A gas spring takes part of the weight off a robot's shoulder. Each of its two ends swings on a pin that stands out from an iron casting on one side only. Both ends are alike, so 3,000 pins are needed a year.

Measure from the casting's machined face. It has a 76 mm pilot bore, 12 mm deep, and six M10 threads on a 104 mm circle. The spring's bushed eye has a 50 mm bore and is 80 mm wide; its middle lies 70 mm from the face. The eye pushes across the pin with up to 32 kN and swings through up to about 100°. A cap of 104 mm diameter holds the eye at the free end and must not squeeze it. Dust and chips are about.

The pin is a cantilever, so bending at the foot of its journal decides the material. The eye's middle is 40 mm from the shoulder: 32,000 × 40 / 12,270 mm³ = 104 MPa on a 50 mm journal. 42CrMo4 carries that easily if the foot is rounded, and its surface can be induction-hardened against the bush.

Everything is round, so the pin is turned in one piece. A 130 mm flange, 18 mm thick, takes the six screws. A 10 mm spigot in the pilot bore carries the side force, so the screws only hold against tilting. A 64 mm collar brings the shoulder out to 30 mm, where the eye begins.

The journal ends at 110.2 mm, 0.2 beyond the eye. The cap therefore clamps against the pin and leaves the eye free. One M12 thread in the end holds the cap. The journal is ground 0.04 mm under the bore. A sharp corner at the shoulder is out of a grinding wheel's reach and raises the 104 MPa about threefold, so that a fatigue crack can start there. The journal's foot therefore has an undercut with a 1.6 mm radius, 0.3 mm deep in the journal and 1 mm deep in the shoulder, so that the radius stays clear of the eye's edge and the eye still reaches the shoulder. The 49.4 mm left there bears 108 MPa, and about 2.2 × 108 = 240 MPa in the radius, which quenched and tempered 42CrMo4 withstands.

The part in build123d (millimetres):

```python
"""Balancer pin."""

import math
from collections import namedtuple
from build123d import *

X_OF = {"+X": (0, 1, 0), "-X": (0, -1, 0), "+Y": (1, 0, 0), "-Y": (1, 0, 0), "+Z": (1, 0, 0), "-Z": (1, 0, 0)}


def facing(way, x=0, y=0, z=0):
    """A work plane through x, y, z that looks the given way."""
    return Plane((x, y, z), X_OF[way], tuple(int(way[0] + "1") * (axis == way[1]) for axis in "XYZ"))


def polar(r, angle):
    return r * math.cos(math.radians(angle)), r * math.sin(math.radians(angle))


def circle_of(count, pcd, start=0):
    return tuple(polar(pcd / 2, start + 360 * k / count) for k in range(count))


Holes = namedtuple("Holes", "plane points d depth kind through sink", defaults=("plain", True, None))  # kind: plain, tapped, reamed; sink: counterbore d, depth
Seat = namedtuple("Seat", "plane d high open", defaults=(0,))  # a machined round floor, cleared to high above it; open: the hole already there
Flat = namedtuple("Flat", "plane length width high")  # a machined oblong face
Turned = namedtuple("Turned", "start outside inside", defaults=((),))  # steps of (diameter, z at its end)
EDGE = 0.5
SLIP = 0.04
HOBBED_PLAY = 0.06
QUENCH_GROWTH = 0.001  # share of its diameter by which a gear may grow in case-hardening
PITCH = {3: 0.5, 4: 0.7, 5: 0.8, 6: 1, 8: 1.25, 10: 1.5, 12: 1.75, 16: 2}
TAP_DRILL = {3: 2.5, 4: 3.3, 5: 4.2, 6: 5, 8: 6.8, 10: 8.5, 12: 10.2, 16: 14}
CLEAR = {3: 3.4, 4: 4.5, 5: 5.5, 6: 6.6, 8: 9, 10: 11, 12: 13.5, 16: 17.5}
PIN_PILOT = 76
PIN_SCREWS = circle_of(6, 104, 30)
PIN_D = 50
BALANCER_PIN = Turned(-10, ((PIN_PILOT - SLIP, 0), (130, 18), (64, 30), (PIN_D - SLIP, 110.2)))
UNDERCUT_R, UNDERCUT_AT = 1.6, ((PIN_D - SLIP) / 2 + 1.3, 30.6)  # a round groove at the journal's foot and its middle (r, z): 0.3 deep in the journal, 1 in the shoulder
PIN_CUTS = {"flange screws": Holes(facing("+Z", z=18), PIN_SCREWS, CLEAR[10], 18), "cap screw": Holes(facing("+Z", z=110.2), ((0, 0),), 12, 28, "tapped", False)}


def oblong(plane, length, width, r, at=(0, 0)):
    with BuildSketch(plane) as sketch, Locations(at):
        RectangleRounded(length, width, r)
    return sketch.sketch


def disc(plane, d, at=(0, 0)):
    with BuildSketch(plane) as sketch, Locations(at):
        Circle(d / 2)
    return sketch.sketch


def outline(plane, corners, r=0):
    """A polygon of corners (x, y) or (x, y, radius); r rounds those that name no radius."""
    if sum(a[0] * b[1] - a[1] * b[0] for a, b in zip(corners, [*corners[1:], corners[0]])) < 0:
        corners = corners[::-1]
    with BuildSketch(plane) as sketch:
        Polygon(*(c[:2] for c in corners), align=None)
        for c in corners:
            if radius := (c[2] if len(c) > 2 else r):
                fillet(sketch.vertices().sort_by_distance((*c[:2], 0))[0], radius)
    return sketch.sketch


def spun(plane, corners):
    """A body of revolution about the plane's normal, from corners (r, z) or (r, z, radius)."""
    with BuildPart() as part:
        revolve(outline(Plane(plane.origin, plane.x_dir, -plane.y_dir), corners), Axis(plane.origin, plane.z_dir))
    return part.part


def contour(start, steps, inside=False):
    """The points (r, z) of stepped diameters, with a lead-in chamfer on each corner that an end can see."""
    side, points = -1 if inside else 1, []
    sizes = [side * d for d, _ in steps]
    for k, (d, end) in enumerate(steps):
        begin = steps[k - 1][1] if k else start
        for z, way, others in ((begin, 1, sizes[:k]), (end, -1, sizes[k + 1:])):
            free = d >= 16 and end - begin > 1.8 * EDGE and all(side * d - other > 3 * EDGE for other in others)
            points += [(d / 2 - side * EDGE, z), (d / 2, z + way * EDGE)][::way] if free else [(d / 2, z)]
    return points


def profiles(piece, bevel=None):
    """Outside and bore of a turned piece, which may begin with a bevel's head."""
    outside = contour(piece.start, piece.outside)
    if bevel:
        head = bevel_head(bevel)
        outside = head + contour(head[-1][1] - 1, ((2 * head[1][0], head[-1][1]), *piece.outside))[4:]
    return outside, contour(outside[0][1], piece.inside or ((0, outside[-1][1]),), True)


def half_section(piece, bevel=None):
    outside, bore = profiles(piece, bevel)
    return outline(Plane.XZ, outside + bore[::-1])


def drill_depth(holes):
    """How deep the drill's full diameter goes."""
    return holes.depth + (0 if holes.through or holes.kind == "plain" else 3 * PITCH[holes.d] if holes.kind == "tapped" else 1)


def drill_size(holes):
    return TAP_DRILL[holes.d] if holes.kind == "tapped" else holes.d - 0.3 * (holes.kind == "reamed")


def hole_form(holes):
    """The room of one hole below its plane: counterbore, thread or bore, and the drill's point."""
    r, core, deep = holes.d / 2, drill_size(holes) / 2, drill_depth(holes)
    mouth = [(0, 8), (holes.sink[0] / 2, 8), (holes.sink[0] / 2, -holes.sink[1]), (r, -holes.sink[1])] if holes.sink else [(0, 0.5), (r, 0.5)]
    if holes.through:
        return spun(Plane.XY, mouth + [(r, -deep - 0.5), (0, -deep - 0.5)])
    pilot = [(core, -holes.depth), (core, -deep)] if core < r else []
    return spun(Plane.XY, mouth + [(r, -holes.depth), *pilot, (0, -deep - core * math.tan(math.radians(31 if holes.kind == "plain" else 20)))])


def machine(cuts):
    """Cuts faces, seats and holes into the part that is being built."""
    for cut in cuts.values():
        if isinstance(cut, Flat):
            extrude(oblong(cut.plane, cut.length, cut.width, 10), cut.high, mode=Mode.SUBTRACT)
        elif isinstance(cut, Seat):
            extrude(disc(cut.plane, cut.d), cut.high, mode=Mode.SUBTRACT)
        else:
            form = hole_form(cut)
            with Locations(cut.plane), Locations(*cut.points):
                add(form, clean=False, mode=Mode.SUBTRACT)


def half_tooth(m, z, r, thinned):
    """Half the angle, in degrees, of a 20 degree involute tooth at radius r."""
    pitch = m * z / 2
    base = pitch * math.cos(math.radians(20))
    involute = lambda at: math.tan(math.acos(base / at)) - math.acos(base / at)
    return math.degrees((math.pi * m / 2 - thinned) / (2 * pitch) + involute(pitch) - involute(max(r, base)))


def backlash(gear):
    """How much thinner a tooth is hobbed, so that it still runs free after hardening."""
    return round(HOBBED_PLAY * gear.m + QUENCH_GROWTH * gear.m * gear.z * math.tan(math.radians(20)), 2)


def toothed(m, z, plane, thinned):
    """A spur gear's outline, with a tooth on +x."""
    root, tip = m * (z / 2 - 1.25), m * (z / 2 + 1)
    foot = max(root, m * z / 2 * math.cos(math.radians(20)))
    at = lambda r, k, side: (*polar(r, 360 * k / z + side * half_tooth(m, z, r, thinned)), 0)
    edges = []
    for k in range(z):
        for side in (-1, 1):
            edges.append(Edge.make_three_point_arc(*(at(r, k, side) for r in (foot, 0.55 * foot + 0.45 * tip, tip))))
            if foot > root:
                edges.append(Edge.make_line(at(root, k, side), at(foot, k, side)))
        edges += [Edge.make_line(at(tip, k, -1), at(tip, k, 1)), Edge.make_line(at(root, k, 1), at(root, k + 1, -1))]
    return plane * Face(Wire(edges))


def cut_teeth(gear):
    plane = Plane.XY.offset(gear.start)
    gaps = Face(Wire.make_circle(gear.m * (gear.z / 2 + 2), plane), [toothed(gear.m, gear.z, plane, backlash(gear)).outer_wire()])
    extrude(gaps, gear.end - gear.start, dir=(0, 0, 1), mode=Mode.SUBTRACT)


def cut_keyway(way):
    with Locations((0, 0, way.start)):
        Box(way.to, way.w, way.end - way.start, align=(Align.MIN, Align.CENTER, Align.MIN), mode=Mode.SUBTRACT)


def cone_point(bevel, height, across=0, scale=1):
    """A point at the heel of a bevel tooth, height above the pitch cone; scale draws it toward the apex."""
    angle, far = math.atan2(bevel.z, bevel.mate), cone_length(bevel)
    return Vector(far * math.sin(angle) + height * math.cos(angle), across, far * math.cos(angle) - height * math.sin(angle)) * scale


def cone_length(bevel):
    return bevel.m * math.hypot(bevel.z, bevel.mate) / 2


def bevel_head(bevel):
    """The blank of a bevel's head as (r, z): flat front, face cone, back cone, flat back."""
    toe = 1 - bevel.face / cone_length(bevel)
    small, tip, back = cone_point(bevel, bevel.m, 0, toe), cone_point(bevel, bevel.m), cone_point(bevel, -1.3 * bevel.m)
    return [(round(p.X, 2), round(p.Z, 2)) for p in (small, tip, back)]


piece = BALANCER_PIN
cuts = PIN_CUTS
gears = ()
keyway = None

with BuildPart() as part:
    revolve(half_section(piece), Axis.Z)
    revolve(disc(Plane.XZ, 2 * UNDERCUT_R, UNDERCUT_AT), Axis.Z, mode=Mode.SUBTRACT)
    for gear in gears:
        cut_teeth(gear)
    if keyway:
        cut_keyway(keyway)
    machine(cuts or {})

result = part.part
```
